On top of a small ducted quadcopter, this deck carries the flight battery between the four rotors. Datum: aircraft centre at the deck's underside; x left, y aft; mm.

- Stands on four posts with M2 threads, 18.03 out on each axis.
- Duct mouths of 27.6 radius, centred at (±30.05, ±30.05), must stay open.
- The ducts' lips, 30.3 in outer radius, lie under the deck's edge, level with the post tops. The lip beside the battery leads has a notch that faces the deck's.
- Battery: 58 long (fore and aft), 17 wide, 22 high, 42 g, centred 10 aft
- A rubber pad, 20 long (fore and aft), 11 wide and 2 thick, is glued to the deck's centre. It keeps the battery off the strap and the post screws' heads, which are 1.3 high.
- A strap 14 wide and 1.2 thick passes under the deck and round the battery.
- Two battery leads, each 1.7 thick and side by side, rise at (10.2, 8.6) and must go in without unsoldering.
- A bump decelerates the battery at 280 m/s², about 12 N.
- Used dry, 0 to 35 °C
- 500 a year

Four round duct mouths leave a four-pointed star, so the deck takes that shape, with a post screw in each point. Its edges keep a 29.2 mm radius from the rotor centres, 1.6 mm back from the mouths.

It is routed from 1.2 mm 7075-T6. Two slots, 15.6 x 2 mm and 14 mm apart, take the strap. The narrowest land, between a slot and the lead notch, is 1.4 mm wide. If 12 N acts at the centre and that land alone carries one side's half, the moment there is 6 N x 11 mm, giving about 210 MPa with its rims rounded. The alloy yields near 500 MPa.

A notch open to the edge lets the soldered leads slip in sideways. Its inner corners are rounded for the cutter. Its upper and lower rims are only 0.25 mm from the leads. Left sharp, they could cut the insulation as the aircraft shakes and short the battery, so the rims of the notch and the slots are rounded by 0.2 mm.

CAD program (CadQuery, mm):

```python
"""Battery deck."""

import math
import cadquery as cq

WHEELBASE = 85
MOTOR_XY = WHEELBASE / 2 / math.sqrt(2)
STACK_SQUARE = 25.5  # whoop board standard, turned 45 degrees
STACK_R = STACK_SQUARE / math.sqrt(2)
M2_CLEAR = 2.2
DECK_T, DECK_EDGE_R, DECK_EAR_R = 1.2, 29.2, 2.8
SLOT_X, SLOT_W, SLOT_L = 7, 2, 15.6
RIM_ROUND = 0.2  # sharp rims could cut the leads' insulation
LEAD_WAY, LEAD_WAY_L, LEAD_WAY_W, LEAD_WAY_ANGLE = (10.2, 8.6), 4.4, 2.2, -43  # beside the pack and behind the strap, between the deck and the duct's lip
ROTORS = [(-1, 1, 1, 28), (-1, -1, -1, 33), (1, 1, -1, 10), (1, -1, 1, 68)]  # side, end, hand (1: anticlockwise from above), blade angle
MOTORS = [(side * MOTOR_XY, end * MOTOR_XY) for side, end, _, _ in ROTORS]
STACK = [(STACK_R, 0), (0, STACK_R), (-STACK_R, 0), (0, -STACK_R)]

ducts = cq.Workplane("XY").pushPoints(MOTORS).circle(DECK_EDGE_R).extrude(DECK_T)

# x along the notch, y toward the duct
notch = (
    cq.Workplane("XY")
    .box(LEAD_WAY_L + 0.4, 2 * LEAD_WAY_W, DECK_T, centered=(True, True, False))
    .edges("|Z")
    .fillet(1)
    .translate((0, LEAD_WAY_W / 2, 0))
    .rotate((0, 0, 0), (0, 0, 1), LEAD_WAY_ANGLE)
    .translate((LEAD_WAY[0], LEAD_WAY[1], 0))
)

slots = (
    cq.Workplane("XY")
    .pushPoints([(SLOT_X, 0), (-SLOT_X, 0)])
    .slot2D(SLOT_L, SLOT_W, 90)
    .extrude(DECK_T)
)
holes = cq.Workplane("XY").pushPoints(STACK).circle(M2_CLEAR / 2).extrude(DECK_T)

deck = (
    cq.Workplane("XY")
    .circle(STACK_R + DECK_EAR_R)
    .extrude(DECK_T)
    .rotate((0, 0, 0), (0, 0, 1), 45)  # keeps the disc's seam off the ears
    .cut(ducts)
    .cut(notch)
    .cut(slots)
    .cut(holes)
)

# Only the notch and the slots have straight rims; the rounding runs on round their corners
deck = deck.edges("%LINE and (not |Z)").fillet(RIM_ROUND)

result = deck
```
